- Front end of a small greased gearbox, and its mounting face. Datum: that face is z = 0, the output axis x = y = 0, z runs inward; mm.
- Bracket: two M3 screws at (0, ±8.5), reaching 4 in.
- Output bush: body 7.02, flange 7.9 × 1 inside the plate with its underside at z = 3; the nose stands 2.5 out.
- Two hardened pins, 2.0 × 18, start at z = 1.9: A (-1.92, 5.90), B (4.41, 4.91). A plate behind holds their far ends from z = 18.3, in 2.03 bores. A gear on B thrusts forward at z = 4.7.
- Housing ring behind: 25 outside, rim at z = 4, bore 23.40 × 1.3 deep, to be centred.
- Two M2 × 18 pan-head screws at (±8.5, 0), heads 4 × 1.6, clamp the ring. Heads stay below the face, tips in front of z = 21.
- An output gear 9.7 across turns behind z = 4.9.
- Briefly 0.78 N m on the mounting and 180 N across pin B.
- 100,000 a year.

The plate has to hold a bearing and two pins in true position, with four screws entering from its front face. At 100,000 a year a zinc die casting gives that shape, and only the fits and threads are machined.

The floor is 3 mm thick, where the bush's flange lands. Bosses add depth only where it is needed: to 4.5 mm for the M3 threads and to 4.7 mm for the pins, which also gives the gear on B its stop. The pin seats are reamed to 1.98 mm and are 2.8 mm deep, so 180 N makes a mean pressure of 180 / (2 × 2.8) = 32 MPa.

A milled spigot, 23.37 mm across and 1 mm high, centres the ring with 0.03 mm of play. The screw recesses are 4.7 mm across and 2.4 mm deep. Heads then lie 0.8 mm below the face and tips end at 20.4 mm. The thinnest wall between two holes is the 0.74 mm from pin A's seat to the nearest M3 thread.

The model, in CadQuery:

```python
"""Front plate."""

import math
import cadquery as cq

SPINDLE_D = 2  # gear pins
TIGHT_D = SPINDLE_D - 0.02
LEAD = 0.3  # lead-in chamfers
SMALL_LEAD = 0.15
DRAFT_OUT, DRAFT_IN, DRAFT_CORE = 0.5, 1, 3
REAM_STOCK, CAST_STOCK = 0.4, 0.25
BOX_D = 25
FRONT_T = 4
EDGE_R, ROOT_R = 0.3, 0.35
HOLE_R = 8.5  # mounting holes and long screws
MOUNT_D, MOUNT_DEPTH, MOUNT_BOSS_D, MOUNT_CORE_D = 3, 4.5, 5.2, 2
RECESS_D, RECESS_DEPTH = 4.7, 2.4
RECESS_BOSS_D, RECESS_BOSS_Z = 6, 3.9
SCREW_CLEAR_D = 2.3
SPIGOT_H, POCKET_R = 1, 10.7
REGISTER_D = 23.4
REGISTER_PLAY = 0.03
FRONT_FLOOR = 3
PIN_Z = 1.9
PIN_BOSS_D = 3.6
PIN_HOLE_Z, PIN_DRILL_D = 1.3, 1.8
PIN_A_R, PIN_A_AT = 6.2, 108
FINE, MODULE, SHIFT = 0.35, 0.4, 0.35
OUTPUT_TEETH = (23, MODULE, -SHIFT)
WHEEL_TEETH = {1: (22, FINE, SHIFT), 2: (20, MODULE, -SHIFT), 3: (22, MODULE, -SHIFT), 4: (22, MODULE, -SHIFT)}
PINION_TEETH = {1: (12, MODULE, SHIFT), 2: (10, MODULE, SHIFT), 3: (10, MODULE, SHIFT), 4: (10, MODULE, SHIFT)}
FRONT_BOSS_Z = 4.7
PIN_B_R = MODULE * (PINION_TEETH[4][0] + OUTPUT_TEETH[0]) / 2
PIN_SPAN = MODULE * (PINION_TEETH[3][0] + WHEEL_TEETH[4][0]) / 2
PIN_B_AT = PIN_A_AT - math.degrees(math.acos((PIN_A_R**2 + PIN_B_R**2 - PIN_SPAN**2) / (2 * PIN_A_R * PIN_B_R)))
BUSH_D = 7


def tan(degrees):
    return math.tan(math.radians(degrees))


def polar(r, degrees):
    return r * math.cos(math.radians(degrees)), r * math.sin(math.radians(degrees))


PIN_A, PIN_B = polar(PIN_A_R, PIN_A_AT), polar(PIN_B_R, PIN_B_AT)
LONG_SCREWS = [polar(HOLE_R, a) for a in (0, 180)]
MOUNTS = [polar(HOLE_R, a) for a in (90, 270)]
SPIGOT_R = (REGISTER_D - REGISTER_PLAY) / 2


def turned(points, radii=None):
    """A half section [(r, z), ...] revolved about z; radii rounds corners by their number."""
    sketch = cq.Sketch().polygon([*points, points[0]])
    for corner, radius in (radii or {}).items():
        sketch = sketch.reset().vertices(cq.selectors.NearestToPointSelector((*points[corner], 0))).fillet(radius)
    return cq.Workplane("XZ").placeSketch(sketch.reset()).revolve(360, (0, 0, 0), (0, 1, 0))


def post(d, start, end, draft):
    """A boss or core pin, d across at its free end and wider by its draft toward its start."""
    return turned([(0, start), (d / 2 + abs(end - start) * tan(draft), start), (d / 2, end), (0, end)])


def cast_boss(d, floor, end):
    """A drafted boss with a rounded root, sunk into the floor that it stands on."""
    root, sunk = d / 2 + abs(end - floor) * tan(DRAFT_CORE), floor - math.copysign(LEAD, end - floor)
    return turned([(0, sunk), (root + ROOT_R, sunk), (root + ROOT_R, floor), (root, floor), (d / 2, end), (0, end)], {3: ROOT_R})


def place_round(feature, places):
    """A round feature at each place."""
    return cq.Workplane("XY").pushPoints(places).eachpoint(feature.val())


def bore(d, start, end, lead=0):
    """A hole from start to end, with a lead-in at its start."""
    way = math.copysign(lead, end - start)
    mouth = [(d / 2 + lead, start), (d / 2, start + way)] if lead else [(d / 2, start)]
    return turned([(0, start), *mouth, (d / 2, end), (0, end)])


def front_plate_casting():
    rim, spigot, top, lead = BOX_D / 2, SPIGOT_R + CAST_STOCK, FRONT_T + SPIGOT_H, LEAD + CAST_STOCK
    part = (
        turned([(0, 0), (rim - FRONT_T * tan(DRAFT_OUT), 0), (rim, FRONT_T), (spigot, FRONT_T),
                (spigot - SPIGOT_H * tan(DRAFT_IN), top - lead), (spigot - lead, top), (POCKET_R, top),
                (POCKET_R - 2 * tan(DRAFT_CORE), FRONT_FLOOR), (0, FRONT_FLOOR)], {1: EDGE_R, 7: ROOT_R})
        .union(place_round(cast_boss(RECESS_BOSS_D, FRONT_FLOOR, RECESS_BOSS_Z), LONG_SCREWS))
        .union(place_round(cast_boss(MOUNT_BOSS_D, FRONT_FLOOR, MOUNT_DEPTH), MOUNTS))
        .union(place_round(cast_boss(PIN_BOSS_D, FRONT_FLOOR, FRONT_BOSS_Z), [PIN_A, PIN_B]))
        .cut(place_round(post(RECESS_D - 2 * RECESS_DEPTH * tan(DRAFT_CORE), 0, RECESS_DEPTH, DRAFT_CORE), LONG_SCREWS))
        .cut(place_round(post(SCREW_CLEAR_D, top, RECESS_DEPTH, DRAFT_CORE), LONG_SCREWS))
    )
    for face in (0, MOUNT_DEPTH):  # a core pin from each half
        part = part.cut(place_round(post(MOUNT_CORE_D, face, RECESS_DEPTH, DRAFT_CORE), MOUNTS))
    return (
        part
        .cut(place_round(post(MOUNT_D - 2 * LEAD, 0, LEAD + SMALL_LEAD, 45), MOUNTS))  # countersinks
        .cut(post(BUSH_D - REAM_STOCK - 0.1, FRONT_FLOOR, 0, DRAFT_CORE))
        .cut(post(BUSH_D - REAM_STOCK, FRONT_FLOOR, FRONT_FLOOR - LEAD - REAM_STOCK / 2, 45))  # lead-in
    )


result = (
    front_plate_casting()
    .cut(cq.Workplane("XY").workplane(offset=FRONT_T).circle(BOX_D).circle(SPIGOT_R).extrude(SPIGOT_H))
    .cut(bore(BUSH_D, FRONT_FLOOR, 0))
    .cut(place_round(bore(MOUNT_D, 0, MOUNT_DEPTH), MOUNTS))
    .cut(place_round(bore(PIN_DRILL_D, FRONT_BOSS_Z, PIN_HOLE_Z), [PIN_A, PIN_B]))
    .cut(place_round(bore(TIGHT_D, FRONT_BOSS_Z, PIN_Z, SMALL_LEAD), [PIN_A, PIN_B]))
)
```
